Design the cover that closes a micro servo's gear train and mounts the servo in a robot's frame.

Heights are from the servo's underside, x from the output axis.
- Middle case: meets it at z = 16, outline 23.2 x 12.5 mm, centred at x = -5.4. Four 1.2 mm thread-forming screws come up at x = 4.35 and -15.15, y = ±4.4, to z = 19.8. Six lugs, 2 mm long and 0.8 mm high, stand on it and set the cover sideways from inside its walls: at x = 1.2 and -12 along both sides, and at y = 0 on both ends, 20.92 x 10.22 mm over their outer faces.
- Frame: a plate bears down at z = 18.2, with a window 23.4 x 12.8 mm and M2 screws 28 mm apart, both centred at x = -5.4.
- Output: 4.9 mm neck, thrust shoulder at z = 24.7, up to 25 N sideways at stall. Gears on this axis reach 9.62 mm diameter.
- Gear pin: 1 mm, x = -6, top at z = 26.15, up to 27 N sideways. Its gears reach 9.66 mm diameter below z = 20.5; above that a 3.87 mm pinion runs to z = 24.7.
- The wheel's boss turns at z = 27.2.

Tools open straight. Yearly need: 40,000.

Bearing, pin seat and mounting ears belong in one piece, so that the wheel's load goes straight into the frame. It is an ABS moulding, parted under the ears, with all its rooms open downward.

The ears are 2.2 mm thick and span 32.4 mm. Above them the body passes through the frame's window. Two round turrets, 12.1 and 6.4 mm, rise to z = 26.7 only where the output gear and the last pinion need height; that leaves 0.5 mm to the wheel.

The neck runs in a 5.02 mm bore, 1.9 mm long: 25 / (4.9 × 1.9) = 2.7 MPa, fine for a greased plain bearing. The pin's seat is the harder case: 27 N on 1 x 1.15 mm between the lead-ins is about 23 MPa at stall, which ABS takes for short spells.

Both bores start at z = 24.8, which leaves 0.1 mm over the output's shoulder. Corner posts with 1 mm pilots give each screw 3.8 mm of thread.

The part in build123d (millimetres):

```python
"""Gear cover."""

from math import radians, tan
from build123d import *

ON_BASE = (Align.CENTER, Align.CENTER, Align.MIN)
DRAFT = 0.6
PRESS = 0.03
CASE_LENGTH, CASE_WIDTH, CASE_CORNER, WALL = 23.2, 12.5, 0.8, 1.1
CASE_X = -5.4  # middle of the case, from the output axis
UPPER_SEAM = 16
EAR_TOP = 18.2
CASE_TOP = 22.4
TURRET_TOP = 26.7
EAR_SPAN, EAR_PITCH, EAR_HOLE, EAR_SLIT = 32.4, 28, 2.2, 1.2
TURRET_D = 12.1
PIN_TURRET_D = 6.4
TURRET_EDGE = 0.2
CASE_EDGE = 0.5
ROOF = 1.1  # thickness of the cover's top and of the turrets' tops
CASE_SCREW_INSET = 1.85
CASE_SCREW_PILOT = 1
PILOT_DEPTH = 4.5
POST_D = 3.2
CASE_SCREWS = [(CASE_X + i * (CASE_LENGTH / 2 - CASE_SCREW_INSET), j * (CASE_WIDTH / 2 - CASE_SCREW_INSET)) for i in (1, -1) for j in (1, -1)]
STAGES = [(0.2, 9, 47, 0.5, 2.34, 9.66), (0.25, 11, 37, 0.6, 3.48, 9.62), (0.25, 12, 35, 0.65, 3.74, 9.36), (0.3, 10, 29, 0.6, 3.87, 9.42)]
CENTRES = [5.6, 6, 6, 6]
PIN_X = -CENTRES[-1]
PIN_D, PIN_LENGTH, PIN_FOOT, PIN_BOSS_D, PIN_END_PLAY, PIN_LEAD_IN = 1, 14, 12.15, 2.8, 0.1, 0.1
BEARING_UNDER = 24.8
GEAR_ROOM = 0.17
NECK_D = 4.9
NECK_PLAY = 0.12
SHOULDER_D = 6.8


def rounded(corners):
    """A face through corners (x, y) or (x, y, radius)."""
    turn = sum(a[0] * b[1] - b[0] * a[1] for a, b in zip(corners, corners[1:] + corners[:1]))
    with BuildSketch() as face:
        Polygon(*[corner[:2] for corner in (corners if turn > 0 else corners[::-1])], align=None)
        for x, y, radius in (corner for corner in corners if len(corner) == 3):
            fillet(face.vertices().sort_by_distance((x, y, 0))[0], radius)
    return face.sketch


def case_outline(length, width, inset=0.0):
    with BuildSketch() as outline:
        with Locations((CASE_X, 0)):
            RectangleRounded(length - 2 * inset, width - 2 * inset, CASE_CORNER - inset / 2)
    return outline.sketch


def post_outline(d):
    """The four screw posts, each run into its corner of the walls."""
    reach = CASE_SCREW_INSET - WALL / 2
    with BuildSketch() as outline:
        for x, y in CASE_SCREWS:
            i, j = (1 if x > CASE_X else -1), (1 if y > 0 else -1)
            add(rounded([(x - i * d / 2, y - j * d / 2, d / 2), (x + i * reach, y - j * d / 2), (x + i * reach, y + j * reach), (x - i * d / 2, y + j * reach)]))
    return outline.sketch


output_room, pinion_room = STAGES[1][-1] / 2 + GEAR_ROOM, STAGES[-1][-2] / 2 + 1.5 * GEAR_ROOM
ceiling = CASE_TOP - ROOF
with BuildPart() as cover:
    with BuildSketch(Plane.XY.offset(UPPER_SEAM)):
        add(case_outline(CASE_LENGTH, CASE_WIDTH))
    extrude(amount=CASE_TOP - UPPER_SEAM, taper=DRAFT)
    fillet(cover.faces().sort_by(Axis.Z)[-1].edges(), CASE_EDGE)
    with BuildSketch(Plane.XY.offset(UPPER_SEAM)):
        add(case_outline(EAR_SPAN, CASE_WIDTH))
    extrude(amount=EAR_TOP - UPPER_SEAM, taper=DRAFT)
    for x, d in ((0, TURRET_D), (PIN_X, PIN_TURRET_D)):
        with BuildSketch(Plane.XZ):
            lean = (TURRET_TOP - ceiling) * tan(radians(DRAFT))
            add(rounded([(x, ceiling), (x + d / 2, ceiling), (x + d / 2 - lean, TURRET_TOP - TURRET_EDGE), (x + d / 2 - lean - TURRET_EDGE, TURRET_TOP), (x, TURRET_TOP)]))
        revolve(axis=Axis((x, 0, 0), (0, 0, 1)))
    with BuildSketch(Plane.XY.offset(UPPER_SEAM)):
        add(case_outline(CASE_LENGTH, CASE_WIDTH, WALL))
    extrude(amount=ceiling - UPPER_SEAM, taper=DRAFT, mode=Mode.SUBTRACT)
    with BuildSketch(Plane.XY.offset(UPPER_SEAM)):
        add(post_outline(POST_D))
    extrude(amount=ceiling - UPPER_SEAM, taper=-DRAFT)
    for x, radius in ((0, output_room), (PIN_X, pinion_room)):
        with BuildSketch(Plane.XY.offset(UPPER_SEAM)):
            with Locations((x, 0)):
                Circle(radius)
        extrude(amount=TURRET_TOP - ROOF - UPPER_SEAM, taper=DRAFT, mode=Mode.SUBTRACT)
    with Locations(*[(x, y, UPPER_SEAM) for x, y in CASE_SCREWS]):
        Cone(CASE_SCREW_PILOT / 2, CASE_SCREW_PILOT / 2 - PILOT_DEPTH * tan(radians(DRAFT)), PILOT_DEPTH, align=ON_BASE, mode=Mode.SUBTRACT)
    # The output's outer bearing, and the gear pin's upper seat
    with BuildSketch(Plane.XY.offset(BEARING_UNDER)):
        Circle(SHOULDER_D / 2)
        with Locations((PIN_X, 0)):
            Circle(PIN_BOSS_D / 2)
    extrude(amount=TURRET_TOP - ROOF - BEARING_UNDER)
    Hole((NECK_D + NECK_PLAY) / 2)
    with Locations((PIN_X, 0, BEARING_UNDER)):
        Cylinder((PIN_D + PRESS) / 2, PIN_FOOT + PIN_LENGTH + PIN_END_PLAY - BEARING_UNDER, align=ON_BASE, mode=Mode.SUBTRACT)
        Cone(PIN_D / 2 + PIN_LEAD_IN, PIN_D / 2, PIN_LEAD_IN, align=ON_BASE, mode=Mode.SUBTRACT)
    with BuildSketch(Plane.XY.offset(UPPER_SEAM)):
        with Locations((CASE_X, 0)):
            with PolarLocations(EAR_PITCH / 2, 2):
                Circle(EAR_HOLE / 2)
                Rectangle(EAR_SPAN - EAR_PITCH, EAR_SLIT, align=(Align.MIN, Align.CENTER))
    extrude(amount=EAR_TOP - UPPER_SEAM, mode=Mode.SUBTRACT)

result = cover.part
```
